- Two of these, one behind the other, grip a circuit board by its front and rear edges while parts are set on it.
- Board: 1.6 mm thick, any width up to 80 mm; its underside lies 9.5 mm above the table.
- The grip should be about 5 N, hold the board down and release by hand. The same piece must serve at both edges.
- Table: 3.2 mm holes, 30 mm apart both along a row and from front to rear in any one column, except that every other column has a step of 60 mm where the table's two plates meet. Nuts can be reached from below.
- Parts up to 20 mm high hang from a nozzle that travels 36.8 mm above the table, so stay under 16 mm.
- Used indoors, reset for each new board. 200 a year.

To serve at either edge, the piece has a fixed jaw on its front and two sprung jaws on its back. A board lies between the front of one and the back of the next. Every jaw has a ledge at 9.5 mm and a face undercut by 30°, which turns the grip partly downward.

The springs are leaves 2 mm thick and 9 mm high, running out from a central post. From the post to the middle of a jaw is 22 mm, so each gives 3 x 2,000 x 6 / 22³ = 3.4 N/mm. Set 0.8 mm tight, the pair presses with about 5 N, at a stress near 10 MPa. PETG takes that, and printed upright its layers run along the leaves.

Any board width must fit, so two fingers 30 mm apart carry slots that give an M3 screw 35 mm of travel. That exceeds the 30 mm between holes, so no position is missed; near the seam of the plates the screws go into the columns without the 60 mm step. The holes next to the seam lie 5 mm from the side of the bar under it, so they take plain M3 nuts; knurled ones, 12 mm across, would foul the bar. For boards under about 50 mm wide the rear holder's fingers would run into the front one. Staggering the two doesn't help: on this grid the fingers pass only with the holders 60 mm aside, where the jaws, 58 mm long, no longer face each other and would twist the board. The rear holder is turned round instead, with its fingers behind it, so that sprung jaws press on both edges; set 1.6 mm tight in all, they give the same 5 N. The top is 12.75 mm high.

The model, in CadQuery:

```python
"""Board holder. Set by two slotted fingers. A board lies between the fixed jaw on one holder's front and the two sprung jaws behind the next, which are set 0.8 tight (5 N);
the undercuts draw it down onto the ledges."""

import math
import cadquery as cq

GRID = 15
WORK_H, LEDGE = 10, 9.5  # over the table: 3 more than the post's top and the notches' floor; a board's underside
FINGER = 3
HOLDER_HALF, JAW, JAW_H, JAW_UNDERCUT = 29, (3, 5.5), 1.75, 30  # a jaw's face and its ledge's edge, from the bar's middle
LEAF_GAP, LEAF_H, LEAF_POST, SPRUNG_JAW = 2, 9, 3, 8
CLEAR = {2.2: 2.4, 2.5: 2.9, 2.9: 3.2, 3: 3.4, 5: 5.5}

(face, edge), back = JAW, LEAF_GAP / 2
lip = face + JAW_H * math.tan(math.radians(JAW_UNDERCUT))
jaw = [(back, 0), (edge, 0), (edge, LEDGE), (face, LEDGE), (lip, LEDGE + JAW_H), (lip, LEDGE + JAW_H + 0.5), (face + 0.3, LEDGE + JAW_H + 1.5), (back, LEDGE + JAW_H + 1.5)]

holder = (
    cq.Workplane("YZ", origin=(-HOLDER_HALF, 0, 0))
    .polyline([(-y, z) for y, z in jaw])
    .close()
    .extrude(2 * HOLDER_HALF)
)
fingers = (
    cq.Workplane("XY")
    .pushPoints([(x, -27) for x in (-GRID, GRID)])
    .rect(10, 48)
    .extrude(FINGER)
    .edges("|Z")
    .fillet(2.5)
)
slots = (
    cq.Workplane("XY")
    .pushPoints([(x, -28) for x in (-GRID, GRID)])
    .slot2D(39, CLEAR[3], 90)
    .extrude(FINGER)
)
notches = (
    cq.Workplane("XY", origin=(0, 0, WORK_H - 3))
    .pushPoints([(x, -edge / 2) for x in (-22, 0, 22)])
    .rect(4, edge)
    .extrude(WORK_H + 3)
)
holder = holder.union(fingers.cut(slots)).cut(notches)

post = cq.Workplane("XY").rect(2 * LEAF_POST, LEAF_GAP).extrude(WORK_H - 3)
leaf = (
    cq.Workplane("XY", origin=(0, back, 0))
    .box(2 * HOLDER_HALF, face - back, LEAF_H, centered=(True, False, False))
)
holder = holder.union(post).union(leaf)
for x in (-HOLDER_HALF, HOLDER_HALF - SPRUNG_JAW):
    holder = holder.union(
        cq.Workplane("YZ", origin=(x, 0, 0)).polyline(jaw).close().extrude(SPRUNG_JAW)
    )

result = holder
```
